Users watch foam rise in a vacuum pot through this pane in its steel lid.

- Seat: a recess 130 mm across and 5 mm deep, around a 110 mm opening. A 3 mm O-ring lies in the recess floor, in a groove from 116 to 124 mm diameter and 2.2 mm deep. It needs 20 to 28% squeeze.
- Above: a flat steel ring, 120 mm bore and 6 mm thick, bolted to the lid's top face, holds the pane in. The pane must not stand above this ring.
- Load: 1 bar from above, about 1.1 kN, for hours at a time.
- View: at least 90 mm across, undistorted.
- 5 to 60 °C, resin vapour, wiping with isopropanol. Tools get dropped on it.
- 500 a year.

Dropped tools and a sustained vacuum load point to polycarbonate, which is tough where acrylic or glass would splinter. I rout the pane from 10 mm sheet and leave both optical faces as supplied.

A flange, 128 mm across and 4.9 mm thick, goes under the steel ring. The O-ring is squeezed 23% when the ring is bolted down. Vacuum then moves the pane 0.1 mm onto the ledge, which limits the squeeze to 27%.

The full thickness extends to 119 mm, past the ledge's 116 mm edge, so the thin flange does not span the opening. Bending stress is 1.26 × 0.1 × 58² / 10² = 4.2 MPa, under the 7 MPa I allow for long loading.

There is 1 mm of room around the flange and 0.5 mm around the step. Warming by 40 °C needs less than 0.2 mm. Ketones and styrene would craze the pane, so users must keep them away. Isopropanol on the loaded pane is still to be tested.

The part in OpenSCAD (millimetres):

```openscad
// Window.

$fn = 192;

window_step_d = 119;
window_d = 128;
window_t = 10;
window_flange = 4.9;

union() {
    cylinder(d = window_d, h = window_flange);  // flange
    cylinder(d = window_step_d, h = window_t);
}
```
